This part closes one end of a welded oil tank, and the tank stands on it. Datum: x inward from the part's outer face, y from the tank's middle, z up from the floor.

- The tank's U-shaped shell, 590 mm wide outside, meets its inner face. The shell's underside is at z = 65, and its walls' upper corners are rounded 5 mm.
- A 3 mm steel tray, 600 mm wide, is welded on top at z = 471. Its opening begins at x = 35.
- Two M6 lid screws go down through the tray at x = 25, y = ±100 and need thread below it.
- Two M12 floor anchors stand at x = 45, y = ±260.
- Two lifting hooks are welded outside at y = ±280, z = 392, each pulling up with 1.9 kN.
- The full unit weighs 385 kg and stands on two of these parts.
- Oil inside, coolant mist outside. 400 a year.

Wall, foot and top flange can be one sheet, so I cut a 5 mm S235 blank by laser and fold it inward twice. Separate feet and a separate flange would add long welds to an oil-tight tank.

The plate is 600 mm wide against the shell's 590, which leaves a 5 mm ledge on each side for the fillet weld. The inside bend radius is 5 mm, to match the shell's rounded corners. The foot is 72 mm deep: the 14 mm anchor holes at 45 mm then lie clear of the bend and keep 20 mm of steel to the free edge. The top flange is 35 mm deep and ends flush with the tray's opening.

Five millimetres of flange is little thread for M6. I therefore tap it after welding, together with the 3 mm tray, for 8 mm in all. The tank is powder coated as a whole.

The part in OpenSCAD (millimetres):

```openscad
// End plate. Folded inward at the foot and at the top; the outer face is x = 0.

$fn = 96;

M6 = 6;
TANK_L = 800;
TANK_W = 600; // depth
TANK_TOP = 471;
PLATE = 5;
FOOT = 72;
FLANGE = 35;
ANCHOR_D = 14;
ANCHOR_IN = 45;
ANCHOR_Y = 260;
END_SCREW_X = 375;
END_SCREW_Y = [-100, 100];
eps = 0.01;

// The section of the folded sheet: x inward, y up.
module section() {
    intersection() {
        // a closed tube, rounded outside and inside the folds
        difference() {
            offset(r = 2 * PLATE) offset(delta = -2 * PLATE) square([2 * FOOT, TANK_TOP]);
            offset(r = PLATE) offset(delta = -2 * PLATE) square([2 * FOOT, TANK_TOP]);
        }
        // cut to the lengths of the foot and the flange
        union() {
            square([FOOT, TANK_TOP / 2]);
            square([FLANGE, TANK_TOP]);
        }
    }
}

module holes(d, places, z0, z1) {
    for (p = places)
        translate([p[0], p[1], z0 - eps])
            cylinder(d = d, h = z1 - z0 + 2 * eps);
}

difference() {
    rotate([90, 0, 0])
        linear_extrude(TANK_W, center = true)
            section();
    holes(ANCHOR_D, [for (y = [-ANCHOR_Y, ANCHOR_Y]) [ANCHOR_IN, y]], 0, PLATE);
    holes(M6, [for (y = END_SCREW_Y) [TANK_L / 2 - END_SCREW_X, y]], TANK_TOP - PLATE, TANK_TOP);
}
```
